This is the shin-side cover of a prosthetic ankle. From the ankle axis, along the shank, the two side covers' outer surface, carried on to the centre line, lies 25.5 mm ahead at 39 mm up and 28.4 mm ahead at 99 mm up, and is 52 and 68 mm wide there; their edges, 1.25 mm thick where they overlap this part, run from 13 mm ahead at 14.5 mm up, back to 3 mm ahead at 52.5 mm up, then forward to 28 mm ahead at 104 mm up, where a top cover begins 108 mm up. A keypad frame up to 23.4 mm wide sits on the centre line from 38 to 90.5 mm up, and below it the foot's pivot ears, 9.5 mm in radius, have their centre 31 mm ahead and 6 mm up at their highest position, so they reach 15 mm up, with a 12.6 mm rod neck leaving that centre up and back at 45°. Expect rain and a 1 m drop, and 600 a year.

A thin shell that must survive a drop suits PC-ABS, injection moulded with a 2.4 mm wall that continues the side covers' surface.

The side covers hold it, without screws. Along both edges a lip 1.05 mm thick reaches 2.3 mm under theirs. With their 1.25 mm that leaves 0.1 mm of play within the wall. The lips start 18 mm up, above the moving foot.

The lower edge is set by the pivot. It stays 0.8 mm clear of the ears at their highest position and arches to 17.6 mm up in the middle. Behind the edge a notch leaves 0.4 mm round the rod's neck.

The keypad frame drops into an opening 0.05 mm larger all round, close enough to centre it for bonding. The top edge ends 105.8 mm up, under the top cover's line.

CAD program (build123d, mm):

```python
"""Front panel, drawn about the ankle axis A: X runs across, Y to the rear, Z up the shank."""

import functools
import math
from bisect import bisect
from itertools import accumulate
from build123d import *

LEAN = 6  # the shank leans forward; with the heel down this is the toe-up stop
TOE_UP, TOE_DOWN = 10, 20  # travel from neutral, which is a level pyramid on a 9.5 mm heel
TRAVEL = TOE_UP + TOE_DOWN
KEEL_SLOPE = 13
PIVOT_B = (-30.2, 9.6)  # along and above the keel, from A
PIVOT_D = (53, 89)  # behind and above A, in the shank


def turned_by(point, degrees):
    c, s = math.cos(math.radians(degrees)), math.sin(math.radians(degrees))
    return point[0] * c - point[1] * s, point[0] * s + point[1] * c


B_IN_SHANK = turned_by(PIVOT_B, KEEL_SLOPE - LEAN)
DAMPER_ANGLE, STEEPEST = (math.degrees(math.atan2(PIVOT_D[1] - z, PIVOT_D[0] - y)) for y, z in (B_IN_SHANK, turned_by(B_IN_SHANK, TRAVEL)))
ROD_IN_SHANK = Pos(0, *B_IN_SHANK) * Rot(DAMPER_ANGLE - 90, 0, 0)
ABOUT = "about"  # marks a point of an outline as the centre of a circle that the outline wraps
EAR_R = 9.5
EAR_TIP = (-16.3, 5)
EYE_NECK = 12.6
EYE_FLATS = 11.2
WALL = 2.4
LAP = 2.5
SEAM_DRAFT = 0.014
WAIST = [(2, 25.1, -35.5, 38, 3, 2.35, 3.4), (12, 25.1, -32, 43, 3, 2.35, 3.4), (21, 25.2, -27.4, 49.5, 3, 2.4, 3.5), (30, 25.5, -25.6, 52, 4, 2.25, 3.4), (39, 26, -25.5, 55, 5, 2.15, 3.4), (48, 26.7, -25.7, 61, 6, 2.1, 3.4), (56, 27.5, -26, 66, 8, 2.05, 3.4)]
CREASE = (60.5, 30.8, -26.2, 68, 19, 2.1, 3.2)
CREASE_DROP, CREASE_RUN = 7, (-8, 10)  # the crease sinks toward the front seam
CALF = [(72, 32.2, -26.7, 72.5, 22, 2.1, 3.05), (86, 33.4, -27.4, 75.2, 24, 2.15, 2.95), (99, 34, -28.4, 75.5, 24, 2.2, 2.95), (112, 34.3, -29.2, 75.5, 24, 2.2, 2.95)]
FRONT_SEAM = [(-36, 109), (-28, 103.6), (-22.6, 98), (-16.3, 89.5), (-9.8, 78), (-5.3, 65.5), (-3, 52.5), (-4.4, 41), (-8.2, 28.5), (-13, 14.5), (-18.5, 5.5)]
FRONT_LIP = [(18, 10), (18, 12.3), (15.8, 16.5, 2), (9, 17.6, 12)]
LAP_FROM = 18
LIP_PLAY = 0.8
CAP_EDGE = [(-40, 108.3), (-26, 107.7), (-16, 106.3), (-5.5, 103.2), (8.5, 96.7), (17, 91.4), (22, 89.9), (27, 91), (34, 94), (44, 98.6), (54, 102.2), (64, 104.2), (76, 104.6), (90, 104.6)]
TAB_FOOT = 4
BEZEL = [(0, 38), (10.5, 38, 10), (11.8, 88.5, 5), (0, 91.5)]


def outline(points):
    """A face in XY through (a, b), (a, b, corner radius) or, anticlockwise, round (a, b, radius, ABOUT)."""
    edges, ends, points = [], [], list(points)
    for k in [k for k, p in enumerate(points) if p[-1] == ABOUT][::-1]:
        centre, r = Vector(*points[k][:2]), points[k][2]
        spokes = [Vector(*points[(k + way) % len(points)][:2]) - centre for way in (-1, 1)]
        a, b = (math.atan2(v.Y, v.X) + way * math.acos(r / v.length) for v, way in zip(spokes, (1, -1)))
        step = (b - a) % math.tau / 2
        rim = [centre + Vector(math.cos(a + n * step), math.sin(a + n * step)) * r for n in range(3)]
        edges.append(Edge.make_three_point_arc(*rim))
        points[k : k + 1] = [(rim[0].X, rim[0].Y, 0), (rim[2].X, rim[2].Y)]
    for before, p, after in zip([points[-1], *points], points, [*points[1:], points[0]]):
        here = Vector(*p[:2])
        if len(p) == 2 or not p[2]:
            ends.append((here, here if len(p) == 2 else None))
            continue
        u, v = ((Vector(*q[:2]) - here).normalized() for q in (before, after))
        half = math.radians(u.get_angle(v)) / 2
        ends.append((here + u * (p[2] / math.tan(half)), here + v * (p[2] / math.tan(half))))
        edges.append(Edge.make_three_point_arc(ends[-1][0], here + (u + v).normalized() * (p[2] / math.sin(half) - p[2]), ends[-1][1]))
    edges += [Edge.make_line(a[1], b[0]) for a, b in zip(ends, [*ends[1:], ends[0]]) if a[1] is not None]
    return upright(Face(Wire(edges)))


def upright(face):
    return face if face.normal_at().Z > 0 else -face


def both_sides(half, crown=None):
    """A half outline and its mirror image; a last point on the middle line is rounded by crown."""
    side = [p for p in half if p[0]]
    tip = [(*half[-1][:2], crown)] if crown else []
    return [*side, *tip, *((-p[0], *p[1:]) for p in side[::-1])]


def region(curve, *corners):
    """A face bounded by a spline and straight lines through the corners."""
    run = [curve[-1], *corners, curve[0]]
    return upright(Face(Wire([Edge.make_spline([Vector(*p) for p in curve]), *(Edge.make_line(a, b) for a, b in zip(run, run[1:]))])))


def beside(curve, by):
    """The points of a curve, moved to its left."""
    ways = [(Vector(*b) - Vector(*a)).normalized() for a, b in zip([curve[0], *curve], [*curve[1:], curve[-1]])]
    return [(p[0] - by * w.Y, p[1] + by * w.X) for p, w in zip(curve, ways)]


def across(face, x0=-50, x1=50, lean=(0, 0)):
    """A side outline (y, z), extruded from x0 to x1; it may lean for draft, about the housing's side."""
    way = Vector(1, *lean)
    return Solid.extrude(Pos(way * (x0 - CREASE[1])) * (Plane.YZ.offset(CREASE[1]) * face), way * (x1 - x0))


def lengthwise(face, y0, y1):
    """A front outline (x, z), extruded from y0 to y1."""
    return Solid.extrude(Plane.XZ.offset(-y0) * face, (0, y1 - y0, 0))


def between(table, at):
    """Reads a table of (a, b) at a."""
    k = min(max(bisect([p[0] for p in table], at), 1), len(table) - 1)
    (a0, b0), (a1, b1) = table[k - 1], table[k]
    return b0 + (b1 - b0) * (at - a0) / (a1 - a0)


def section(half, front, rear, widest, full_front, full_rear, steps=8):
    """Points (x, y) of the right half of a level section, from front to rear; both ends lean for draft."""
    points = []
    for end, power in ((front, full_front), (rear, full_rear)):
        turns = [k * math.pi / 400 for k in range(201)]
        fine = [(x := half * math.sin(t) ** (2 / power), widest + (end - widest) * (1 - 0.02 * x / abs(end - widest)) * abs(math.cos(t)) ** (2 / power)) for t in turns]
        run = [0, *accumulate(math.dist(a, b) for a, b in zip(fine, fine[1:]))]
        quarter = [tuple(between(list(zip(run, column)), run[-1] * k / steps) for column in zip(*fine)) for k in range(steps + 1)]
        points += quarter[-2::-1] if points else quarter
    return points


def ring(points, height, whole=True):
    """The section as edges, at a height that may vary with y."""
    right = [Vector(x, y, height(y) if callable(height) else height) for x, y in points]
    ways = [Vector(way, 0.02, 0) * (b - a).length for way, a, b in ((1, *right[:2]), (-1, *right[-2:]))]
    edge = Edge.make_spline(right, ways, parameters=list(range(len(right))), scale=False)
    return Wire([edge, edge.mirror(Plane.YZ) if whole else Edge.make_line(right[-1], right[0])])


def lofted(*bands):
    """A solid from bands of sections; a crease lies where two bands meet."""
    faces = [face for band in bands for face in Shell.make_loft(band, ruled=len(band) == 2).faces()]
    solid = Solid(Shell([*faces, Face(bands[0][0]), Face(bands[-1][-1])]))
    return solid.fix() if solid.volume > 0 else Solid(solid.wrapped.Reversed()).fix()


@functools.cache
def skin(inset=0.0):
    """The shank's outer body, or one that lies inset under it."""
    rows = [*WAIST, CREASE, *CALF]
    wires = []
    for k, (z, half, front, rear, *rest) in enumerate(rows):
        a, b = rows[max(k - 1, 0)], rows[min(k + 1, len(rows) - 1)]
        w, f, r = (inset * math.hypot(1, (b[i] - a[i]) / (b[0] - a[0])) for i in (1, 2, 3))
        sink = CREASE_DROP * max(0, 1 - abs(z - CREASE[0]) / 36)
        level = z + inset * (0.4 * (k in (len(WAIST) - 1, len(WAIST))) + (k == len(rows) - 1) - (k == 0))

        def height(y):
            t = min(max((y - CREASE_RUN[0]) / (CREASE_RUN[1] - CREASE_RUN[0]), 0), 1)
            return level - sink * (1 - t * t * (3 - 2 * t))

        wires.append(ring(section(half - w, front + f, rear - r, *rest), height))
    step = len(WAIST)
    return lofted(wires[:step], wires[step - 1 : step + 1], wires[step:])


def drafted(face, lean):
    """A side outline across the shank, which leans for draft on either side."""
    right = across(face, 0, 48, lean)
    return right.fuse(right.mirror(Plane.YZ))


def before_seam(by=0.0):
    """All that lies ahead of the front seam, moved back by so much."""
    curve = beside(FRONT_SEAM, by)
    return drafted(region(curve, (curve[-1][0] - 5, -5), (-50, -5), (-50, curve[0][1])), (-SEAM_DRAFT / 2, -SEAM_DRAFT))


def block(x0=-60, x1=60, y0=-80, y1=120, z0=-40, z1=160):
    return Solid.make_box(x1 - x0, y1 - y0, z1 - z0, Plane((x0, y0, z0)))


def grown(face, by):
    return upright(Face(face.outer_wire().offset_2d(by)))


def eye_neck():
    with BuildSketch() as neck:
        Circle(EYE_NECK / 2)
        Rectangle(EYE_NECK + 1, EYE_FLATS, mode=Mode.INTERSECT)
    return neck.face()


LIP = 1.05


def bezel_outline():
    return outline(both_sides(BEZEL, 30))


def rod_notch(play):
    """In the front panel's lip, behind its edge, for the rod eye's neck."""
    return ROD_IN_SHANK * Solid.extrude(grown(eye_neck(), play), (0, 0, 30))


ear_tip = turned_by((EAR_TIP[0] + 2 + LIP_PLAY, EAR_TIP[1] - 2.6), KEEL_SLOPE - LEAN)
with BuildPart() as panel:
    add(skin())
    add(skin(WALL), mode=Mode.SUBTRACT)
    add(before_seam(LAP), mode=Mode.INTERSECT)
    beyond = block(z0=0) - before_seam()
    add([(beyond & block(z0=LAP_FROM)) - skin(WALL - LIP), beyond & block(z1=LAP_FROM)], mode=Mode.SUBTRACT)
    add(block(z0=CAP_EDGE[0][1] - 2.5), mode=Mode.SUBTRACT)
    add(across(outline([(-50, -3), (ear_tip[0], -3), ear_tip, (*B_IN_SHANK, EAR_R + LIP_PLAY, ABOUT), (-50, B_IN_SHANK[1] + EAR_R + LIP_PLAY)])), mode=Mode.SUBTRACT)
    add([block(z1=TAB_FOOT + 3), lengthwise(outline(both_sides(FRONT_LIP)), -40, -15), rod_notch(0.4)], mode=Mode.SUBTRACT)
    add(lengthwise(grown(bezel_outline(), 0.05), -40, -15), mode=Mode.SUBTRACT)

result = panel.part
```
